- A cross-beam that carries the front of a camera board between two foam rolls, under a small helicopter. The foam keeps vibration from the camera.
- Datum: the rolls' common axis, at mid-width.
- Rolls: soft foam, 24 mm bore, from 54 to 115 mm out on each side. They must grip the beam.
- Board: 105 mm wide, its top 10 mm below the axis. Two 2.2 mm tapping screws come up through it, 38 mm to each side, and reach 4.5 mm above it.
- The camera stands above the beam on a 2 mm shoe. Its 1/4-20 screw comes up through board and beam, 2 mm ahead of the axis.
- Load: about 3 N in steady flight, several times that on landing.
- Every gram counts. Dry days, damp grass.
- One a year.

Low weight with modest strength suits wood. I saw the stick from cedar, 230 x 26 x 7 mm, so that it ends flush with the rolls. At 26 mm it is wider than their 24 mm bore and stretches the foam, which then grips it.

Toward its ends, the stick is hollowed from below on the router: two pockets 64 mm long, with walls and top of 1.8 mm. That takes away 35% of the wood. The middle 92 mm stays solid for the camera's clamping and for the board's screws.

The pockets start 46 mm out. There, 1.5 N acting at the roll's middle, 38.5 mm further on, gives 58 N mm, or 1.4 MPa in the hollow section. A landing at five times that gives 7 MPa.

The camera's hole is 6.6 mm. The two 1.7 mm pilot holes are 5.2 mm deep and don't break through the top.

CAD program (FreeCAD, mm):

```python
"""Front stick. It stands on z = 0, the board's top, 10 mm below the rolls' axis; the front is toward -y."""

import FreeCAD as App
import Part
from FreeCAD import Vector

PILOT_D = 1.7
CUSHION_X = (54, 115)
CUSHION_Y = 112
BOARD_SKIN = 2
BATTEN_WALL = 1.8
HOLLOW_R = 3.5
FRONT_STICK_HOLLOWS = ((-78, 64), (78, 64))
FRONT_STICK = (26, 7)
STICK_SCREW_X = 38
CAMERA_SCREW_Y = -114
BOTH = (1, -1)


def drilled(d, at, depth):
    return Part.makeCylinder(d / 2, depth, Vector(*at))


STICK_L = 2 * CUSHION_X[1]
CAMERA_HOLE, STICK_SCREW_L = 6.6, (6.5, 13)
FRONT_STICK_HOLES = [drilled(PILOT_D, (s * STICK_SCREW_X, 0, 0), STICK_SCREW_L[0] - BOARD_SKIN + 0.7) for s in BOTH]
FRONT_STICK_HOLES.append(drilled(CAMERA_HOLE, (0, CAMERA_SCREW_Y + CUSHION_Y, 0), FRONT_STICK[1] + 1))
length = STICK_L
section = FRONT_STICK
holes = FRONT_STICK_HOLES
hollows = FRONT_STICK_HOLLOWS

part = Part.makeBox(length, section[0], section[1], Vector(-length / 2, -section[0] / 2, 0))
for x, hollow_length in hollows:
    width = section[0] - 2 * BATTEN_WALL
    hollow = Part.makeBox(hollow_length, width, section[1] - BATTEN_WALL, Vector(x - hollow_length / 2, -width / 2, 0))
    corners = [e for e in hollow.Edges if e.BoundBox.ZLength > 1]
    part = part.cut(hollow.makeFillet(HOLLOW_R, corners))
for hole in holes:
    part = part.cut(hole)

result = part
Part.show(result)
```
